This plate holds a rod guide in a pump's housing and is also the rod's end stop. Heights are from the housing floor that it lies on.
- Floor: radius 20.5 mm, with the guide's 25 mm collar flush in its middle.
- Three M3 pan-head screws on radius 15.5 mm, at 30°, 150° and 270°; heads 2.4 mm high.
- An air hole of about 7 mm in the floor, centred at radius 17 mm and 90°, must stay open.
- A 12 mm rod passes through. Its steel washer, 22 mm in diameter, must stop at 5.5 mm.
- Round the washer, a plastic plate moves with the rod and comes down to 6.0 mm.
- Stop load 4.8 kN, up to about 120 times a minute, in air.
- Quantity: 8,000 a year. It may be a replaceable wear part.

Steel on a hard housing would hammer, so the stop is plastic: PA6 with 30% glass, injection moulded with a flat back.

A 3 mm disc carries a raised ring, the nose, whose top is at 5.5 mm. The nose runs from radius 8.5 to 12.2 mm. The washer covers it out to 11 mm, so the mean pressure is 4,800 / (π × (11² − 8.5²)) = 31 MPa. Part of the load goes into the guide's collar below; the disc passes the rest outward to the floor, with higher local stress. An endurance test must settle its life. Under a constant full load the nylon would creep.

The screw heads end at 5.4 mm, which leaves 0.6 mm to the moving plate.

Three notches of 4 mm radius are spaced between the screws. Whichever way the plate is fitted, one of them leaves the air hole almost wholly open. A 13 mm bore clears the rod.

CAD program (CadQuery, mm):

```python
"""Retaining plate."""

import cadquery as cq

DRAFT = 1.5
M3 = (3, 0.5, 2.5)
CENTRE_X = 60.5
STROKE = 22
FLOOR_X = 37.5
FLOOR_R = 20.5
RETAINER_R = 15.5
RETAINER_T = 3
RETAINER_NOSE = (8.5, 12.2)
AIRWAY_D = 6
AIRWAY_Z = 17
ROD_D = 12
INNER_PLATE_T = 4.5
ROD_WASHER_T = 2
SPIGOT_X = CENTRE_X - INNER_PLATE_T
ROD_END = SPIGOT_X - ROD_WASHER_T


# Its nylon nose is the rod's last stop; the pump reverses its air 3 mm before it
nose, (inner, outer) = ROD_END - STROKE / 2 - FLOOR_X, RETAINER_NOSE

disc = cq.Workplane("XY").circle(FLOOR_R - 1).extrude(RETAINER_T, taper=DRAFT)
notches = (  # one of these uncovers the airway
    cq.Workplane("XY")
    .polarArray(AIRWAY_Z + 1.5, 90, 360, 3)
    .circle(AIRWAY_D / 2 + 1)
    .extrude(RETAINER_T, taper=-DRAFT)
)
ring = (
    cq.Workplane("XZ")
    .polyline([(inner - 0.2, 1), (outer + 0.2, 1), (outer, nose), (inner, nose)])
    .close()
    .revolve(360, (0, 0, 0), (0, 1, 0))
)
bore = cq.Workplane(obj=cq.Solid.makeCone(ROD_D / 2 + 0.5, ROD_D / 2 + 0.6, RETAINER_T))
screw_hole = cq.Solid.makeCone(M3[0] / 2 + 0.2, M3[0] / 2 + 0.3, RETAINER_T)
screw_holes = (
    cq.Workplane("XY")
    .polarArray(RETAINER_R, 30, 360, 3)
    .eachpoint(lambda loc: screw_hole.moved(loc))
)

result = disc.cut(notches).union(ring).cut(bore).cut(screw_holes)
```
